In the actuator that shifts a fire nozzle's spray pattern, this part stands between a gear housing behind and the motor and ram in front. The origin is the lead screw's axis at the housing's open face, seen with y left and z up, in mm. The housing's outline spans y ±24 and z −23 to 62, with a lobe to y 46 between z 17 and 57; a wiring room lies in the lobe. The housing's open face has four M3 threads, at y ±19 and z −18 and 19. The lead screw runs in a 608 bearing, 22 × 7, with up to 450 N of thrust either way; a ram guide with a 34 mm square flange, with M3 threads at y ±11, z ±11, closes on it from the front. The 28 mm motor, with a 14 mm pilot and two M3 screws 22 apart, sits at z 38 inside a can of 37 mm bore. Its wires must come from the wiring room without crossing the gears, and an M12 × 1.5 gland without a nut leaves forward at y 34, z 41. Used in spray; 50 a year.

Both gears mesh only if bearing and motor keep their 38 mm, so one milled 6061 plate carries both seats, cut in one set-up. It follows the housing's outline and closes it on flange sealant. The housing's four threads all sit at z 19 or below; alone they would leave the top 43 mm of the joint, lobe included, unclamped, and spray could get in there. So the plate takes two more M3 screws: one at y 22, z 55, and one at y −19, z 57, where the corner's round is only 5 mm to make room. The lobe reaches 24 mm past the first, where the plate's 9 mm keep it flat: a 50 N tug on the gland bends it by about 0.001 mm. Before either part is made, the housing needs two M3 threads to match, 8 mm deep, and the same corner's round shrunk from 22 to 5 mm; its designer is asked for both.

The thickness is 9 mm: 7 mm for the bearing's seat and 2 mm of floor behind it, with a 15 mm hole for the gear's nose. Rearward thrust shears that floor with 450 / (π × 22 × 2) = 3.3 MPa. Forward thrust goes into the ram guide's flange, which four M3 screws hold from behind.

Round the motor an 8 mm spigot, 36.9 mm across, centres the can and leaves 0.5 mm round the motor.

The wires lie in a 5 mm groove, milled 7 mm deep from the rear. It leads from the wiring room to a hole that opens inside the can, so they stay sunk in the plate, clear of the gears behind it. The gland screws into the lobe: without a nut it would find no grip in a plain 12 mm hole, so the hole there is drilled 10.5 mm, as drawn, and tapped M12 × 1.5.

CAD program (build123d, mm):

```python
"""Actuator plate. The brief's origin lies at (79, 0, 63) here; x points forward, y left and z up."""

from math import acos, atan2, cos, degrees, dist, radians, sin, tan
from build123d import *

CLEAR = {3: 3.4, 4: 4.5, 5: 5.5, 6: 6.6, 8: 9.0, 10: 11.0}
SLIP = 0.1  # play of a pilot or sliding fit, taken off the shaft
B608 = (8, 22, 7)
SPUR_MODULE = 1
SPUR_TEETH = 38
SPUR_CENTRES = SPUR_MODULE * SPUR_TEETH
PAD_Z = 40
RAM_Z = 63
ACTUATOR_W = 48
ACTUATOR_X = (58, 79, 88)
CAN_Z = RAM_Z + SPUR_CENTRES
CAN_BORE = 37
ACTUATOR_SCREWS = [*[(s * 19, z) for s in (-1, 1) for z in (45, RAM_Z + SPUR_CENTRES / 2)], (22, 118), (-19, 120)]  # the last two clamp the top of the joint
GUIDE_SCREW = 11
SMALL_MOTOR = (28, 72, 14, 22)  # diameter, length, pilot, screw circle
LOBE_Y = 46
LOBE_Z = (80, 120)
CAMERA_OUTLET = (34, 104)
WIRE_WAY = [(33, 91), (13.5, 91)]
LOWER, UPPER = (Align.CENTER, Align.CENTER, Align.MIN), (Align.CENTER, Align.CENTER, Align.MAX)
X, Y, Z = Vector(1, 0, 0), Vector(0, 1, 0), Vector(0, 0, 1)


def polar(r, angle, centre=(0, 0)):
    return (centre[0] + r * cos(radians(angle)), centre[1] + r * sin(radians(angle)))


def ring_of(r, count, start=0, centre=(0, 0)):
    return [polar(r, start + 360 * k / count, centre) for k in range(count)]


def square_of(a, b, centre=(0, 0)):
    return [(centre[0] + i * a / 2, centre[1] + j * b / 2) for i in (-1, 1) for j in (-1, 1)]


def at(origin, z_dir=Z, x_dir=None):
    """A place whose z axis points along z_dir."""
    z_dir = Vector(z_dir).normalized()
    x_dir = x_dir or (Y if abs(z_dir.X) > 0.99 else X - z_dir * z_dir.X)
    return Location(Plane(origin=origin, x_dir=x_dir, z_dir=z_dir))


def outline(corners, radius=0):
    """A face inside corners (u, v) or (u, v, size): a positive size rounds the corner, a negative one chamfers it."""
    points, runs = [Vector(c[0], c[1]) for c in corners], []
    for k, p in enumerate(points):
        size = corners[k][2] if len(corners[k]) > 2 else radius
        a, b = (points[k - 1] - p).normalized(), (points[(k + 1) % len(points)] - p).normalized()
        half = acos(max(-1, min(1, a.dot(b)))) / 2
        back = size / tan(half) if size > 0 else -size
        crest = p + (a + b).normalized() * (size / sin(half) - size) if size > 0 else None
        runs.append((p + a * back, crest, p + b * back))
    edges = []
    for (start, crest, end), (after, _, _) in zip(runs, runs[1:] + runs[:1]):
        if (end - start).length > 1e-6:
            edges.append(Edge.make_line(start, end) if crest is None else Edge.make_three_point_arc(start, crest, end))
        if (after - end).length > 1e-6:
            edges.append(Edge.make_line(end, after))
    face = Face(Wire(edges))
    return face if face.normal_at().Z > 0 else -face


def slot_between(a, b, width):
    middle, angle = ((a[0] + b[0]) / 2, (a[1] + b[1]) / 2), degrees(atan2(b[1] - a[1], b[0] - a[0]))
    with BuildSketch(mode=Mode.PRIVATE) as slot:
        with Locations(middle):
            SlotCenterToCenter(dist(a, b), width, rotation=angle)
    return slot.sketch.face()


def prism(plane, face, start, end, mode=Mode.ADD):
    """Extrudes a face drawn on plane between two distances along the plane's normal."""
    extrude(plane.offset(start) * face, end - start, dir=plane.z_dir, mode=mode)


def boss(places, d, height):
    with Locations(*places):
        Cylinder(d / 2, height, align=LOWER)


def drill(places, d, depth):
    """Holes from each place down its z axis."""
    with Locations(*places):
        Cylinder(d / 2, depth, align=UPPER, mode=Mode.SUBTRACT)


ACROSS = Plane.YZ
GUIDE_SCREWS = square_of(2 * GUIDE_SCREW, 2 * GUIDE_SCREW, (0, RAM_Z))
SMALL_MOTOR_SCREWS = ring_of(SMALL_MOTOR[3] / 2, 2, 0, (0, CAN_Z))


def across(x, points, way=1):
    return [at((x, *p), X * way) for p in points]


def actuator_face():
    half = ACTUATOR_W / 2
    return outline([(-half, PAD_Z), (half, PAD_Z), (half, LOBE_Z[0] - 4, 8), (LOBE_Y, LOBE_Z[0], 8), (LOBE_Y, LOBE_Z[1], 10), (0, CAN_Z + half), (-half, CAN_Z + half, 5)])


rear, front = ACTUATOR_X[1:]
with BuildPart() as plate:
    prism(ACROSS, actuator_face(), rear, front)
    boss(across(front, [(0, CAN_Z)]), CAN_BORE - SLIP, 8)
    drill(across(front + 8, [(0, CAN_Z)]), SMALL_MOTOR[0] + 1, 8)
    drill(across(front, [(0, CAN_Z)]), SMALL_MOTOR[2], front - rear)
    drill(across(front, [(0, RAM_Z)]), B608[1], B608[2])
    drill(across(front, [(0, RAM_Z)]), 15, front - rear)
    drill(across(front, ACTUATOR_SCREWS + GUIDE_SCREWS + SMALL_MOTOR_SCREWS), CLEAR[3], front - rear)
    drill(across(front, [CAMERA_OUTLET]), 10.5, front - rear)  # tapped M12 x 1.5 for the gland
    drill(across(front + 8, WIRE_WAY[1:]), 5, front + 8 - rear)
    prism(ACROSS, slot_between(*WIRE_WAY, 5), rear, front - 2, Mode.SUBTRACT)

result = plate.part
```
